A drone's cargo door closes with two quarter-turn buttons that pass through its skin from behind. The skin is 1.5 mm plastic and would wear, so line each opening on the outside.

From the button's axis, with z up:

- Button head: 18 mm high and 9 wide when open; a quarter turn lays it across. Its ramps then press on your part's outer face, meant to be 2 mm in front of the skin.
- Skin: flat for at least 15 mm to each side and 17 up and down, with a 21.5 mm round hole and four 2.5 mm holes at x = ±8.5, z = ±11.5.
- Behind the skin lies a 2 mm backing plate with 2.8 mm holes at the same four places.

The door's seals load each button with about 17 N. Dust and rain get in. 40 a year.

The part is a wear plate that must sit in register with its button. PA12 slides well and shrugs off rain, and powder printing makes plate and pegs in one piece without supports.

The plate is 24 x 30 mm and 2 mm thick, with 3 mm corners. Its upright slot, 21 x 11.4 mm, gives the open head 1.5 mm at each end and 1.2 mm at each side. Turned across, the 18 mm head overlaps the slot by (18 - 11.4) / 2 = 3.3 mm on both sides, and the ramps bear within that.

Four 2.2 mm pegs drop into the skin's 2.5 mm holes and locate the plate. They are 2.7 mm long: 1.5 through the skin and 1.2 into the backing plate, so they never bottom or stand out behind. Between peg and slot 4 mm of plate remains, and 2.4 mm to the outer edge.

The button presses the plate onto the skin, so the pegs carry none of the 17 N. Glue holds it when the door is open.

The model, in CadQuery:

```python
"""Eyelet. Its four pegs pass through the door's skin into the backing plate.
The origin is on the button's axis, at the skin's outer face. Y is the brief's z (up), and Z points out of the door."""

import cadquery as cq

WALL = 1.5  # of the door's skin
LOCK_SLOT = (21, 11.4)
EYELET_SIZE = (24, 30, 2)
EYELET_PEG = (8.5, 11.5)
EYELET_PEG_D = 2.2
SIDES = (1, -1)

EYELET_PEGS = [(a * EYELET_PEG[0], b * EYELET_PEG[1]) for a in SIDES for b in SIDES]


def eyelet_plate():
    width, height, thick = EYELET_SIZE
    return (
        cq.Workplane("XY")
        .box(width, height, thick, centered=(True, True, False))
        .edges("|Z")
        .fillet(3)
        .faces(">Z")
        .workplane()
        .slot2D(*LOCK_SLOT, angle=90)
        .cutThruAll()
    )


pegs = (
    cq.Workplane("XY")
    .pushPoints(EYELET_PEGS)
    .circle(EYELET_PEG_D / 2)
    .extrude(-(WALL + 1.2))
)

eyelet = eyelet_plate().union(pegs)

result = eyelet
```
